Design the seat for a delivery robot's battery, a 6 kg pack 150 mm wide, 260 long and 105 high, its edges rounded to a 4 mm radius. Technicians slide it in and out from the front, so nothing may stand in its way there.

Datum: the middle of the pack's footprint, on the steel base plate, with y forward. The plate has M4 threads at x ±15, y 148 and at x ±55, y −148.

A separate strap, 50 mm wide and 2 mm thick, holds the pack down through a foam pad squeezed to 4 mm. Its front foot lies on your part and shares the two front threads. At the rear it ends in a tongue 30 mm wide that reaches y −138.5, with its underside 109 mm above the pack's seat; your part must hold that tongue down.

The robot brakes at 2 m/s², and may be laid on its side for repair, when the pack weighs 59 N sideways. 2,000 a year.

The pack needs a floor, two low guides and something tall at the rear for the strap to hook into. One laser-cut and bent blank of 2 mm galvanised steel gives all three, without paint or welding.

The side walls are 21 mm high and 240 mm long, and leave 2 mm on each side so that the pack slides in easily. The front is open.

The rear wall stands 0.5 mm behind the pack, 70 mm wide and 121 mm high. Its slot, 31 × 3 mm, takes the 30 × 2 mm tongue. The strap therefore needs screws only at the front, where the technician can reach them.

A 50 mm wide tab runs forward under the strap's foot, and two 18 mm tabs run back, all with 5 mm holes over the plate's threads.

CAD program (build123d, mm):

```python
"""Battery tray. Open to the front; its tall rear wall has a slot for the strap's tongue."""

import math
from build123d import *

X, Y, Z = Vector(1, 0, 0), Vector(0, 1, 0), Vector(0, 0, 1)


def pair(x, y, about=(0, 0)):
    return [(about[0] + i * x, about[1] + y) for i in (1, -1)]


def polar(length, degrees):
    return Vector(length, 0).rotate(Axis.Z, degrees)


def slope(degrees):
    return math.tan(math.radians(degrees))


SEAM = 0.5
SHEET_T = 2
TAB_W = 18
TAB_H = 21
BATTERY = (150, 260, 105)
PAD_SQUEEZED = 4
STRAP_W = 50
STRAP_H = BATTERY[2] + PAD_SQUEEZED + SHEET_T
STRAP_SCREWS, TRAY_SCREWS, TRAY_L, TONGUE = pair(15, 148), pair(55, -148), 316, (30, 8)


def flange(corner, out, up, width, height, root=None, t=SHEET_T, angle=90):
    """A bend of radius one thickness, with its leg; corner is the middle of its outer edge."""
    root, tip, inside = root or 4 * t, polar(height, angle), (-t * slope(angle / 2), t)
    with BuildPart() as bent:
        with BuildSketch(Plane(corner, x_dir=out, z_dir=out.cross(up))) as section:
            Polygon((-root, 0), (0, 0), tip, tip + polar(t, angle + 90), inside, (-root, t), align=None)
            for point, radius in (((0, 0), 2 * t), (inside, t)):
                fillet(section.vertices().sort_by_distance(point)[0], radius)
        extrude(amount=width / 2, both=True)
    return bent.part


HANGING = (Align.CENTER, Align.CENTER, Align.MAX)
BATTERY_END = BATTERY[1] / 2 + SEAM

side, rear = BATTERY[0] / 2 + 2 * SHEET_T, BATTERY_END + SHEET_T
with BuildPart() as tray:
    with BuildSketch():
        RectangleRounded(2 * (side - 3 * SHEET_T), 2 * (rear - 3 * SHEET_T), 4)
        RectangleRounded(STRAP_W, TRAY_L / 2, 6, align=(Align.CENTER, Align.MIN))
        with Locations(*[(x, 0) for x, _ in TRAY_SCREWS]):
            RectangleRounded(TAB_W, TRAY_L / 2, 6, align=(Align.CENTER, Align.MAX))
        with Locations(*STRAP_SCREWS, *TRAY_SCREWS):
            Circle(2.5, mode=Mode.SUBTRACT)
    extrude(amount=SHEET_T)
    add([flange(out * side, out, Z, BATTERY[1] - 20, TAB_H) for out in (X, -X)])
    add(flange(Y * -rear, -Y, Z, STRAP_W + 20, STRAP_H + 10))
    with Locations((0, -rear, SHEET_T + STRAP_H)):
        Box(TONGUE[0] + 1, 2 * SHEET_T, SHEET_T + 1, align=HANGING, mode=Mode.SUBTRACT)

result = tray.part
```
